Design the support for a cooling fan that stands behind the vents of a control bay. The fan is 120 mm square and 38 mm deep, weighs 260 g, has a 114 mm duct, and takes M4 screws at the corners of a 105 mm square. Its axis lies level, 244 mm above a steel floor plate. The floor has two M6 threads 100 mm apart, centred under the fan and 23 mm behind the fan's mounting face, on the side where the fan's body is. The air comes through the support from the front and may carry some coolant mist. The yearly need is 80.

An upright sheet with one foot is enough: the fan weighs only 2.6 N, and what matters is that it doesn't shake. I use 2 mm DC01, laser-cut, bent once and powder coated against the mist.

The upright is 150 mm wide and 319 mm tall, so it frames the fan by 15 mm at the sides and top. Its 114 mm hole matches the duct and takes nothing from the flow. That still leaves 18 mm of sheet on each side, and 15 mm between the hole and each 4.5 mm screw hole.

The foot turns back under the fan, 45 mm deep, with two 6.6 mm holes over the floor's threads. The fan's lower edge is 184 mm above the floor, which leaves room for a short key. The play in the foot's holes lets the plate be squared up to the vents.

The model, in CadQuery:

```python
"""Fan plate. z = 0 is the top of the floor plate; y = 0 is the upright's front, 2 mm ahead of the fan's mounting face, and the fan lies toward +Y."""

import cadquery as cq

CLEAR = {2: 2.4, 3: 3.4, 4: 4.5, 5: 5.5, 6: 6.6, 8: 9, 10: 11, 12: 13.5, 16: 17.5}
RAIL = 80
LOW_RAIL_Z = 50
FLOOR_T = 8
FLOOR = LOW_RAIL_Z + RAIL / 2 + FLOOR_T
SHEET = 2
PANEL_Z = (90, 858)
PANEL_MID = sum(PANEL_Z) / 2
VENTS = [(x, z) for x in (-270, 270) for z in (-132, 132)]
FAN = 120
FAN_SCREWS = 105

FAN_Z = PANEL_MID + VENTS[0][1] - FLOOR

# bent sheet, inside radius equal to its thickness
plate = (
    cq.Workplane("YZ")
    .moveTo(0, FAN_Z + 75)
    .lineTo(0, 2 * SHEET)
    .tangentArcPoint((2 * SHEET, 0), relative=False)
    .lineTo(45, 0)
    .lineTo(45, SHEET)
    .lineTo(2 * SHEET, SHEET)
    .tangentArcPoint((SHEET, 2 * SHEET), relative=False)
    .lineTo(SHEET, FAN_Z + 75)
    .close()
    .extrude(75, both=True)
)

# fan opening and its screws
fan_holes = (
    cq.Workplane("XZ", origin=(0, 0, FAN_Z))
    .circle((FAN - 6) / 2)
    .rarray(FAN_SCREWS, FAN_SCREWS, 2, 2)
    .circle(CLEAR[4] / 2)
    .extrude(-SHEET)
)

# floor screws
floor_holes = (
    cq.Workplane("XY")
    .pushPoints([(-50, 25), (50, 25)])
    .circle(CLEAR[6] / 2)
    .extrude(SHEET)
)

result = plate.cut(fan_holes).cut(floor_holes)
```
